In the sealed tail of a robot, two motor controllers must be held and cooled, with a fuse block and a contactor between them. Datum: x across, y aft, z up from the top of a heat sink pad, 66 x 50, centred at y -5. Four chassis posts with M4 threads end at z 0, at (±23,-40) and (±23,34). The fuse block stands on M4 screws at (±21,-21) and the contactor at (±21,11); the pad has pockets 10 across and 3.6 deep below these. Each controller has a flange 72 x 56 with M3 holes 60 x 46 apart, weighs 190 g, stands upright with its flange to the middle and is 25 deep with its fins. All must fit within 150 across and 80 high. There is no air flow, and the robot jolts. 300 a year.

With no air flow, the controllers' heat must go through the bracket into the pad, so it is one piece of aluminium: a U of 2 mm 5052, laser-cut and folded twice. A bolted frame would put joints in the heat's way.

The floor lies flat on the pad and can be bonded to it. The walls stand 78 apart over their outsides and 64 high, so a controller's flange, centred at z 36, ends level with the top edge. With controllers 25 deep on both sides the whole is 128 across.

The length is 90, which takes in the posts' screws at y -40 and 34. These have 4.5 mm holes.

No spanner reaches behind the walls or under the floor once it is in place, so the holes for the controllers (4.2) and the switchgear (5.4) take clinch nuts. Those under the floor sink into the pad's pockets.

The model, in CadQuery:

```python
"""Controller bracket."""

import cadquery as cq

LEFT, RIGHT = -1, 1
SIDES = (LEFT, RIGHT)
SHEET, BEND_R = 2, 2
BRACKET_L = 90
BRACKET_X = 39
BRACKET_H = 64
BRACKET_SCREWS = [(23, -40), (23, 34)]
CONTROLLER_Z = 36
CONTROLLER_HOLE = (30, 23)
FUSE_Y = -21
CONTACTOR_Y = 11
EAR_HOLE_X = 21
CLEARANCE = {3: 3.4, 4: 4.5, 5: 5.5}
CLINCH_HOLE = {3: 4.2, 4: 5.4}


def mirrored(points):
    """The points on both sides of the middle plane."""
    return [(side * x, y) for x, y in points for side in SIDES]


def trough(half_width, bottom, radius):
    """A block from the bottom up to the bracket's top, its lower long edges rounded."""
    return (
        cq.Workplane("XY", origin=(0, 0, bottom))
        .box(2 * half_width, BRACKET_L, BRACKET_H - bottom, centered=(True, True, False))
        .edges("|Y")
        .edges("<Z")
        .fillet(radius)
    )


bracket = trough(BRACKET_X, 0, BEND_R + SHEET).cut(trough(BRACKET_X - SHEET, SHEET, BEND_R))

screw_holes = (
    cq.Workplane("XY")
    .pushPoints(mirrored(BRACKET_SCREWS))
    .circle(CLEARANCE[4] / 2)
    .extrude(SHEET)
)
ear_holes = (
    cq.Workplane("XY")
    .pushPoints(mirrored([(EAR_HOLE_X, FUSE_Y), (EAR_HOLE_X, CONTACTOR_Y)]))
    .circle(CLINCH_HOLE[4] / 2)
    .extrude(SHEET)
)
controller_holes = (
    cq.Workplane("YZ", origin=(0, 0, CONTROLLER_Z))
    .rarray(2 * CONTROLLER_HOLE[0], 2 * CONTROLLER_HOLE[1], 2, 2)
    .circle(CLINCH_HOLE[3] / 2)
    .extrude(BRACKET_X, both=True)
)

result = bracket.cut(screw_holes).cut(ear_holes).cut(controller_holes)
```
